Inside a solenoid valve this part keeps oxygen with ozone, up to 3 bar absolute, away from the coil, while flux crosses its wall to a 10 mm armature; 1,000 a year. Heights count from a plane 3 mm below the top of the valve's base: there it bites a 0.7 mm nickel gasket on a 24.4 mm circle, in a 30 mm recess, and at 3 mm a flange with a 12.2 mm bore presses it down with up to 14 kN. A 22.6 mm flat spring bears up against it at 0.6 mm, with arms that rise to 1.1 mm; the armature's 12 mm collar must stop at 2.2 mm; a 10.9 mm guide spring rests at 20.2 mm; a 12 mm core of 430 steel with an 11.05 mm lip closes the top at 20.65 mm; and a coil former with a 12.2 mm bore slides over the outside.

Flux has to cross this wall into the armature and must not run along it to the core, so the sleeve is non-magnetic 316L. That also resists ozone and welds to the core.

The wall counts as magnetic gap, so it is thin: 0.85 mm between a 10.3 mm bore and a 12 mm outside. At the top, where the guide spring's ledge leaves 0.45 mm, 3 bar causes only 0.3 x 5.55/0.45 = 3.7 MPa. The bore leaves 0.15 mm around the armature.

At the foot is a 29.8 mm collar with a vee ridge, 0.3 mm high and 0.1 mm wide at the crest, which bites the gasket. The flange bears on the collar, so the clamping force never passes through the tube.

Inside, turned steps seat the flat spring, give its arms 0.3 mm to spare and stop the armature's collar. The heights of spring seat and stop set preload and stroke, and are gauged to ±0.02 mm.

The part in CadQuery (millimetres):

```python
"""Sleeve."""

import cadquery as cq

BASE_H = 34
EDGE = 0.3
SEAL_Z = 31
RIDGE_W = 0.1
RIDGE_H = 0.3
COLLAR_H = BASE_H - SEAL_Z
VALVE_RECESS = 30
VALVE_RIDGE = 24.4
PLAY = 0.2
STROKE, PRELOAD = 0.25, 0.25
FOIL = 0.3
SPRING_D = 22.6
ARM_ROOM = (20.6, 1.4)
GUIDE_T = 0.1
GUIDE_D = 10.9
GUIDE_ROOM = STROKE + 0.1
CORE_D = 12
SLEEVE_BORE = 10.3
ARMATURE_L = 19
STOP_D = 12
STOP_ZS = (0.4, 1.1)
HUB_Z = RIDGE_H + PRELOAD
STOP_Z = HUB_Z + FOIL + STOP_ZS[1] + STROKE
GUIDE_Z = HUB_Z + FOIL + ARMATURE_L + GUIDE_ROOM
POLE_Z = GUIDE_Z + GUIDE_T + GUIDE_ROOM

# Half section as (diameter, z)
profile = [
    # knife ridge, outer flank
    (VALVE_RIDGE - RIDGE_W, 0),
    (VALVE_RIDGE + RIDGE_W, 0),
    (VALVE_RIDGE + RIDGE_W + 2 * RIDGE_H, RIDGE_H),
    # collar with its chamfered rim
    (VALVE_RECESS - PLAY - 2 * EDGE, RIDGE_H),
    (VALVE_RECESS - PLAY, RIDGE_H + EDGE),
    (VALVE_RECESS - PLAY, COLLAR_H),
    # outside of the tube
    (CORE_D, COLLAR_H),
    (CORE_D, POLE_Z),
    # bores, from the top down
    (GUIDE_D + PLAY, POLE_Z),
    (GUIDE_D + PLAY, GUIDE_Z),
    (SLEEVE_BORE, GUIDE_Z),
    (SLEEVE_BORE, STOP_Z),
    (STOP_D + 4 * PLAY, STOP_Z),
    (STOP_D + 4 * PLAY, ARM_ROOM[1]),
    (ARM_ROOM[0], ARM_ROOM[1]),
    (ARM_ROOM[0], RIDGE_H + FOIL),
    (SPRING_D + PLAY, RIDGE_H + FOIL),
    (SPRING_D + PLAY, RIDGE_H),
    # knife ridge, inner flank
    (VALVE_RIDGE - RIDGE_W - 2 * RIDGE_H, RIDGE_H),
]

result = (
    cq.Workplane("XZ")
    .polyline([(d / 2, z) for d, z in profile])
    .close()
    .revolve(360, (0, 0, 0), (0, 1, 0))
)
```
